The table of a six-axis shaker has six radial spokes of aluminium, 20 mm thick and 60 degrees apart, between a bottom plate at height 0 and a top plate at 250 mm. Neighbouring spokes must be tied together by a straight member whose middle line lies 355 mm from the table's axis, square to the line halfway between them. Round bolt pillars begin 381 mm from the axis, measured along that same line. The top plate is held to it by M8 screws 70 mm to each side of its middle. One foot of a specimen may press on it with 30 kN, at up to 100 Hz. 36 pieces are needed each year.

Between two spokes the member is about 387 mm long, and it should fill the whole height, since it ties both plates together as well as the spokes. That makes it a flat bar on edge, 250 x 20 mm, sawn from 6061 so that it welds to its neighbours.

With 30 kN on its middle, and no help from the plates, the bending moment is 30 x 0.387 / 4 = 2.9 kN m. The bar's modulus is 208 cm³, so the stress is only 14 MPa. Stiffness and a sound weld matter more than strength, and 20 mm matches the spokes.

Both ends are sawn at 30 degrees, so they lie flat on the spokes' sides. The outer face ends 365 mm from the axis, 16 mm clear of the pillars. The bar is sawn 254 mm high. After welding, the upper edge is skimmed to 250 mm with the rest of the core and gets its two M8 threads, 19 mm deep.

The part in build123d (millimetres):

```python
"""Inner rib. The origin is at one end of its middle line, on the bottom plate; y points away from the table's axis, which stands at x = 193.4, y = -355."""

import math
from collections import namedtuple
from functools import cache
from build123d import *

def cos(angle):
    return math.cos(math.radians(angle))


def tan(angle):
    return math.tan(math.radians(angle))


CORE_H = 250
RIB_T = 20
RING_APOTHEMS = (355, 572)
METRIC = {3: (0.5, 3.4, 5.5, 2.5), 4: (0.7, 4.5, 7, 3), 5: (0.8, 5.5, 8.5, 4), 6: (1, 6.6, 10, 5), 8: (1.25, 9, 13, 6),
          10: (1.5, 11, 16, 8), 12: (1.75, 13.5, 18, 10), 16: (2, 17.5, 24, 14), 20: (2.5, 22, 30, 17), 24: (3, 26, 36, 19)}
UP, DOWN = (0, 0, 1), (0, 0, -1)
Hole = namedtuple("Hole", "at way d depth tap pitch thread sink cone lead ream housing", defaults=(0, 0, 0, None, 0, 0.5, False, ()))


def tapped(at, way, size, thread, depth=None, pitch=None, **more):
    pitch = pitch or METRIC[size][0]
    return Hole(at, way, round(size - pitch, 1), depth or thread + math.ceil(3 * pitch), size, pitch, thread, **more)


def point(place, at):
    return tuple((place * Pos(*at)).position)


def direction(place, way):
    return tuple((place * Pos(*way)).position - place.position)


def carried(place, holes):
    return [h._replace(at=point(place, h.at), way=direction(place, h.way)) for h in holes]


def outline(points):
    """A face through (x, y) points; (x, y, r) is reached by an arc, counter-clockwise if r is positive."""
    edges = []
    for a, b in zip(points[-1:] + points, points):
        p, q = Vector(*a[:2]), Vector(*b[:2])
        if len(b) == 2:
            edges.append(Edge.make_line(p, q))
        else:
            rise = math.copysign(abs(b[2]) - math.sqrt(max(b[2] ** 2 - (q - p).length ** 2 / 4, 0)), b[2])
            edges.append(Edge.make_three_point_arc(p, (p + q) / 2 + (q - p).normalized().cross(Vector(UP)) * rise, q))
    return Face(Wire(edges))


def prism(points, height, z=0, mode=Mode.ADD, on=Location()):
    if len(points) == 2 and all(len(p) == 3 for p in points):
        face = Pos((points[0][0] + points[1][0]) / 2, points[0][1]) * Face(Wire.make_circle(points[0][2]))
    else:
        face = outline(points)
    extrude(on * Pos(0, 0, z) * face, height, dir=direction(on, UP), mode=mode)


def drill_point(d):
    """Drills over 25 are flat."""
    return 0.3 * d if d <= 25 else 0


@cache
def hole_body(h):
    mouth = (h.tap or h.d) / 2
    if h.sink:
        steps = [(h.sink[0] / 2, -h.lead), (h.sink[0] / 2, h.sink[1]), *(h.housing or [(mouth, h.sink[1])])]
    else:
        steps = [(h.cone / 2 + h.lead, -h.lead), (mouth, h.cone / 2 - mouth)] if h.cone else [(mouth, -h.lead)]
    steps += [(mouth, h.thread), (h.d / 2, h.thread)] if h.tap else []
    steps += [(h.d / 2, h.depth), (0, h.depth + drill_point(h.d)), (0, -h.lead)]
    return Solid.revolve(Rot(90, 0, 0) * outline(steps), 360, Axis.Z)


def drill(holes):
    if holes:
        add([hole_body(h._replace(at=None, way=None)).moved(Plane(h.at, z_dir=h.way).location) for h in holes], mode=Mode.SUBTRACT)


Plate = namedtuple("Plate", "t edge windows holes", defaults=((), ()))


def plate(p, on=Location()):
    """A cut plate: its edge, its windows, and its drilled holes."""
    prism(p.edge, p.t, on=on)
    for window in p.windows:
        prism(window, p.t, mode=Mode.SUBTRACT, on=on)
    drill(carried(on, p.holes))


def rib(length, start=0, end=0, screws=(), holes=()):
    """A flat bar on edge along x, mitred at its ends, with threads for the top plate."""
    half = RIB_T / 2
    edge = [(-half * tan(start), -half), (length - half * tan(end), -half), (length + half * tan(end), half), (half * tan(start), half)]
    return Plate(CORE_H, edge, holes=[tapped((x, 0, CORE_H), DOWN, 8, 19) for x in screws] + list(holes))


RING_HALVES = [a * tan(30) - RIB_T / 2 / cos(30) for a in RING_APOTHEMS]
INNER_RIB, OUTER_RIB = (rib(2 * half, -30, 30, [half + x for x in screws]) for half, screws in zip(RING_HALVES, ((-70, 70), (-215, 0, 215))))


@cache
def make_inner_rib():
    with BuildPart() as ring:
        plate(INNER_RIB)
    return ring.part


result = make_inner_rib()
```
